- Carries the knee bearing on the right side of a leg brace, and stops the knee at full bend. 20 a year.
- Datum: knee axis, at the shin plate's outer face; outward positive.
- Room: from 0 to 10 mm, where a swinging arm passes.
- Bearing: 10 × 22 × 6, from 1.8 to 7.8 mm, square to the axis.
- Thigh plate: 3 mm thick, inner face at 4 mm on the axis, leaning out 5 degrees upward. It has a 25 mm hole centred 0.26 mm above the axis, and above that a 4 mm hole at 32 mm and 4.5 mm holes at 21 and 43 mm.
- Stop post: 10 mm across, fixed to the shin. At full bend its centre stands 27.6 mm behind the axis and 9.0 mm above it.
- The post pushes up with 580 N if this side takes it all.

The bearing must be square to the axis while the plate leans 5 degrees, so the hub is a wedge. I mill it from 6061-T6; at 20 a year no casting pays.

It lies inside the plate, and a 25 mm spigot passes through the plate's hole. The bearing's seat is bored into that spigot to 21.98 mm for a press fit, against a 1 mm lip. This leaves a wall of about 1.2 mm at the thinnest, short of the lead-ins, and the plate backs it for 3 mm. The hub starts 0.8 mm off the shin plate and ends 0.7 mm short of the arm.

A tang runs up to a dowel hole and two M4 threads. The wedge gives the lower thread 5 mm of depth.

The stop lug has its underside 14 mm above the axis, is 11 mm high and about 4.9 mm thick. Where it leaves the ring, 580 N would give about 120 MPa without the 6 mm blend, under half of yield; with the blend it is about 55 MPa.

The part in CadQuery (millimetres):

```python
"""Opposite knee hub.

z runs outward along the knee's axis from the hub's inner face, which lies 0.8 mm outside the shin plate; x runs forward and y up.
The left side's hub is built first, and mirrored at the end.
"""

import math
import cadquery as cq

SHEET = 3
M4 = 4
CORNER_R = 3
LEAD_IN = 0.4
PILOT_PLAY = 0.02
KNEE_RANGE = 120  # from straight
THIGH_IN, FLARE = 67, 5  # inner half width at the knee axis; lean of each side
REAR_TAB_U, REAR_TAB_W, REAR_TAB_BLEND = 35, 11, 6  # the stop lug's reach behind the axis, and its height; the blends of lug and tang
SHIN_IN = 60
BEARING_OD = 22
BEARING_SEAT = BEARING_OD - 0.02  # N7
HUB_GAP, HUB_LIP, HUB_LIP_D, HUB_H, SPIGOT_D = 0.8, 1, 19, 8.5, 25
HUB_R, HUB_TANG_W, HUB_SCREWS_V = 15.5, 10, (21, 43)
DOWEL_D = 4
DOWEL_V = 32
STOP_R = 29
STOP_ANGLE = -102
STOP_D = 10


def sin(angle):
    return math.sin(math.radians(angle))


def cos(angle):
    return math.cos(math.radians(angle))


def tan(angle):
    return math.tan(math.radians(angle))


SHIN_OUT = SHIN_IN + SHEET
REAR_STOP = STOP_R * sin(STOP_ANGLE + KNEE_RANGE) + STOP_D / 2
EAR_V = SHEET * tan(FLARE)  # where the knee's axis leaves the thigh plate
HUB_X = SHIN_OUT + HUB_GAP
HUB_WEDGE = cq.Plane(origin=(0, 0, THIGH_IN - HUB_X), xDir=(1, 0, 0), normal=(0, -sin(FLARE), cos(FLARE)))


def turned(*profile):
    """A piece of revolution about z, from its outline of (diameter, z)."""
    return (
        cq.Workplane("XZ")
        .polyline([(d / 2, z) for d, z in profile])
        .close()
        .revolve(360, (0, 0, 0), (0, 1, 0))
    )


def hub_blank():
    """A ring round the bearing, a tang for the screws, and the lug that meets the stop post at full bend."""
    top, lug_top = HUB_SCREWS_V[1] * cos(FLARE), REAR_STOP + REAR_TAB_W
    ring = cq.Workplane("XY").circle(HUB_R).extrude(HUB_H)
    tang = cq.Workplane("XY").center(0, top / 2).slot2D(top + HUB_TANG_W, HUB_TANG_W, 90).extrude(HUB_H)
    lug = cq.Workplane("XY").moveTo(REAR_TAB_U / 2, REAR_STOP + REAR_TAB_W / 2).rect(REAR_TAB_U, REAR_TAB_W).extrude(HUB_H)
    blends = (
        cq.selectors.NearestToPointSelector((-HUB_TANG_W / 2, HUB_R, HUB_H / 2))
        + cq.selectors.NearestToPointSelector((HUB_TANG_W / 2, lug_top, HUB_H / 2))
        + cq.selectors.NearestToPointSelector((HUB_R / 2, REAR_STOP, HUB_H / 2))
    )
    return (
        ring.union(tang).union(lug)
        .edges(blends).fillet(REAR_TAB_BLEND)
        .edges("|Z and >X").fillet(CORNER_R)
    )


def make_knee_hub():  # a wedge, which sets the bearing square to the knee's axis; its spigot and a dowel locate it on the flared side
    rim = SPIGOT_D - 2 * LEAD_IN
    above_wedge = cq.Workplane(HUB_WEDGE).rect(200, 200).extrude(20)
    above_hub = cq.Workplane("XY").workplane(offset=HUB_H).rect(200, 200).extrude(20)
    spigot = (
        cq.Workplane(HUB_WEDGE)
        .center(0, EAR_V)
        .circle((SPIGOT_D - PILOT_PLAY) / 2)
        .extrude(HUB_H)
        .cut(above_hub)
    )
    screws = cq.Workplane(HUB_WEDGE).pushPoints([(0, v) for v in HUB_SCREWS_V]).circle(M4 / 2).extrude(HUB_H, both=True)
    dowel = cq.Workplane(HUB_WEDGE).center(0, DOWEL_V).circle(DOWEL_D / 2).extrude(HUB_H, both=True)
    return (
        hub_blank()
        .cut(above_wedge)
        .union(spigot)
        .cut(turned((rim, HUB_H), (rim + 2, HUB_H - 1), (rim + 2, HUB_H)))  # the spigot's lead-in
        .cut(turned((0, 0), (HUB_LIP_D, 0), (HUB_LIP_D, HUB_LIP), (BEARING_SEAT, HUB_LIP), (BEARING_SEAT, HUB_H - LEAD_IN), (BEARING_SEAT + 2 * LEAD_IN, HUB_H), (0, HUB_H)))  # 6900 bearing, N7
        .cut(screws)
        .cut(dowel)
    )


result = make_knee_hub().mirror("YZ")
```
